- A skirt round a pool cleaner's sole. It spreads the low pressure over a wider area, so that the head holds to floor and wall, and it must ride over edges and follow curved floors.
- Datum: floor, centre of the sole, z up.
- Sole: a groove with its floor at radius 46.5, from z 6.5 to 10.3. Below the groove the sole reaches radius 53, and 61 at two corners; above it, up to 68.
- Turns endlessly in the groove. The owner puts it on from below by hand.
- Room: 480 mm across; under the head, within radius 80, below z 27.
- Chlorinated water to 35 °C, sun; must not mark a liner.
- Needed: 100,000 a year.

To go over the sole by hand, the hub has to stretch: about 345 mm round the sole's corners against 297 mm round the 94.4 mm eye, or some 16%. TPU of 80 Shore A takes that and is soft enough for liners. One injection moulding forms hub, sheet and fins.

The hub is 2 mm thick and lies at z 7 to 9, loose in the groove. It stays flat out to radius 63, so it clears the sole's corners as it turns. From there a cone brings the 3.2 mm sheet down to the floor.

The edge is cut into 36 tongues, each with an upright fin. The fins' outer edges climb from the floor at radius 194 to about 20 mm at radius 214, which lifts the rim over edges. Overall the disc is 430 mm across.

Twelve 1 mm slits run out from radius 120, so sectors bend separately over curves. Each starts in a 5.5 mm hole, which spreads the stress at its end. More holes pass water through sheet and cone.

The part in CadQuery (millimetres):

```python
"""Finned disc."""

import math
import cadquery as cq

FINS, SHEET = 36, 3.2
ROOT_R, TONGUE_R, TONGUE_W = 160, 195, 8
CONE_R, HUB_R, EYE_R, WEB_Z = 87, 63, 47.2, (7, 9)
FIN_BACK = [(160, 2.5), (186, 12.5), (210.5, 25.5)]  # r, z
FIN_NOSE = [(214.3, 24.7), (214.5, 20.5)]
FIN_BOW = [(205, 8.5), (TONGUE_R - 0.6, 0.5)]
FIN_T = (3.2, 2.2)
HOLE_D, HUB_HOLE_D, HUB_HOLE_R = 5.5, 10, 80.5
ROW_HOLES, SLIT_HOLES = (90, 114, 138), (96, 120)
SLIT = 1  # the hairline slits are as wide as the mould's thinnest blade


def section(*points):
    """Half a section through a round piece, as r and height, to be revolved about z."""
    return cq.Workplane("XZ").polyline(points).close()


def make_disc():
    pitch = 360 / FINS
    fin = (
        cq.Workplane("XZ")
        .moveTo(*FIN_BACK[0])
        .threePointArc(*FIN_BACK[1:])
        .threePointArc(*FIN_NOSE)
        .threePointArc(*FIN_BOW)
        .lineTo(FIN_BACK[0][0], FIN_BOW[-1][1])
        .close()
        .extrude(FIN_T[0], both=True)
    )
    fin = fin.intersect(
        cq.Workplane("YZ")
        .polyline([(-FIN_T[0] / 2, 0), (FIN_T[0] / 2, 0), (FIN_T[1] / 2, 27), (-FIN_T[1] / 2, 27)])
        .close()
        .extrude(220)
    )

    low, high = WEB_Z
    disc = section(
        (EYE_R, low), (HUB_R, low), (CONE_R - 1, 0), (200, 0), (200, SHEET), (CONE_R, SHEET),
        (HUB_R + 1, high + 0.8), (HUB_R - 0.7, high + 0.8), (HUB_R - 1.5, high), (EYE_R, high),
    ).revolve(360, (0, 0, 0), (0, 1, 0))

    tip_r = math.hypot(TONGUE_R, TONGUE_W / 2)
    tip_angle = math.degrees(math.atan2(TONGUE_W / 2, TONGUE_R))
    tongue = [(ROOT_R, -pitch / 2), (tip_r, -tip_angle), (tip_r, tip_angle)]  # r, angle
    points = [
        (r * math.cos(math.radians(a + k * pitch)), r * math.sin(math.radians(a + k * pitch)))
        for k in range(FINS)
        for r, a in tongue
    ]
    outline = cq.Sketch().polygon(points + points[:1]).vertices().fillet(2.6)
    star = cq.Workplane("XY").placeSketch(outline).extrude(12)
    star = star.polarArray(HUB_HOLE_R, 0, 360, 6).circle(HUB_HOLE_D / 2).cutBlind(12)
    for r in ROW_HOLES:
        star = star.polarArray(r, 30, 360, 6).circle(HOLE_D / 2).cutBlind(12)
    star = star.cut(
        cq.Workplane("XY").pushPoints([(-r, 0) for r in ROW_HOLES[1:]]).circle(HOLE_D / 2).extrude(12)
    )
    for r in SLIT_HOLES:
        star = star.polarArray(r, 15, 360, 12).circle(HOLE_D / 2).cutBlind(12)
    star = star.polarArray(SLIT_HOLES[1] + 25, 15, 360, 12).rect(50, SLIT).cutBlind(12)

    fins = cq.Workplane("XY").polarArray(0, 0, 360, FINS).eachpoint(lambda loc: fin.val().moved(loc))
    return disc.intersect(star).union(fins)


result = make_disc()
```
